One sheet of the stator core in an eight-pole servo motor for 3500 rpm. All radii and angles are from the shaft's axis.

The rotor is 38 mm across and wants a gap of 0.5 mm. The core is shrunk into an aluminium housing bored to 80 mm at 20 °C, and must still be gripped at 95 °C. When hotter, a 4 mm pin in the housing takes the torque of 7.91 Nm. It points inward at -75°, its tip at radius 38.2 mm, and the core slides along it in assembly.

Twelve teeth, the first at 15°, carry a coil each. A coil needs 40 mm² at each side of its tooth, over 0.25 mm of insulation that is folded into the slot. A 2 mm needle winds the coils from the bore. 500,000 sheets a year.

Four pole pairs at 3500 rpm magnetise the iron at 233 Hz, so the sheet is thin: M270-35A, 0.35 mm. At 0.5 mm the eddy losses would double, (0.5 / 0.35)². Half a million a year pays for a progressive die.

The bore is 39 mm. The outside is 80.09 mm, 0.045 mm of interference on the radius. Warming by 75 K takes away 11×10⁻⁶ × 75 × 40 = 0.033 mm, so some grip is left.

The teeth are parallel, 5.6 mm wide, so a coil fits evenly along them. The ring behind the slots is at least 4.3 mm wide, and 3.7 mm beside the pin's notch. It carries about 0.58 of a tooth's flux, for which 3.2 mm would match the tooth.

The slots open 2.8 mm wide for the needle, and their corners are rounded to 0.55 mm for folded insulation. The pin's notch is 4.1 mm wide and lies behind a tooth, where the ring is widest.

The model, in CadQuery:

```python
"""Lamination."""

import math
import cadquery as cq

BORE_R = 40
CORE_PIN_ANGLE = -75
CORE_PIN_D = 4
CORE_PIN_TIP = 38.2
SLOTS = 12
SHEET = 0.35
CORE_R, STATOR_BORE_R = BORE_R + 0.045, 19.5  # shrink fit; when the housing is too hot to grip, its pin takes the torque
CORE_NOTCH_WIDE, CORE_NOTCH_R = CORE_PIN_D + 0.1, CORE_PIN_TIP - 0.2
TOOTH_HALF, TOOTH_TIP, TOOTH_ROOT, SLOT_OPENING = 2.8, 20.9, 34.5, 2.8
HALF_SLOT = 180 / SLOTS
TOOTH_ANGLES = [HALF_SLOT * (2 * k + 1) for k in range(SLOTS)]
LINER = 0.25
LINER_BEND = 0.3


def polar(radius, angle):
    return radius * math.cos(math.radians(angle)), radius * math.sin(math.radians(angle))


SLOT_SLOPE, SLOT_COS = math.tan(math.radians(HALF_SLOT)), math.cos(math.radians(HALF_SLOT))


def beside_tooth(along, aside):
    """A point given along and across a tooth, in the frame of the slot next to it (x along the slot's middle)."""
    c, s = polar(1, HALF_SLOT)
    return along * c + aside * s, along * s - aside * c


def slot_line(mouth):
    """The corners of a line that runs round the slot's wall, from the back of one tooth tip to the other."""
    side = [beside_tooth(TOOTH_TIP, mouth), beside_tooth(TOOTH_TIP, TOOTH_HALF), beside_tooth(TOOTH_ROOT, TOOTH_HALF)]
    return [*((x, -y) for x, y in side), (TOOTH_ROOT / SLOT_COS, 0), *side[::-1]]


def slot():
    wall = slot_line(TOOTH_TIP * SLOT_SLOPE - SLOT_OPENING / 2 / SLOT_COS)
    return (
        cq.Workplane("XY")
        .polyline([(STATOR_BORE_R - 1, -SLOT_OPENING / 2), *wall, (STATOR_BORE_R - 1, SLOT_OPENING / 2)])
        .close()
        .extrude(SHEET)
        .edges("|Z")
        # all corners but those of the slot's opening
        .filter(lambda e: abs(abs(e.Center().y) - SLOT_OPENING / 2) > 0.01)
        .fillet(LINER + LINER_BEND)
    )


def core_notch():
    """A notch that slides along the housing's pin as the core is shrunk in: it clocks the core, and carries its torque when the housing is hot."""
    return (
        cq.Workplane("XY")
        .box(CORE_R + 1 - CORE_NOTCH_R, CORE_NOTCH_WIDE, SHEET, centered=(False, True, False))
        .edges("|Z")
        .fillet(0.2)
        .translate((CORE_NOTCH_R, 0, 0))
        .rotate((0, 0, 0), (0, 0, 1), CORE_PIN_ANGLE)
    )


lamination = cq.Workplane("XY").circle(CORE_R).circle(STATOR_BORE_R).extrude(SHEET)
window = slot()
for angle in TOOTH_ANGLES:
    lamination = lamination.cut(window.rotate((0, 0, 0), (0, 0, 1), angle + HALF_SLOT))
lamination = lamination.cut(core_notch())

result = lamination
```
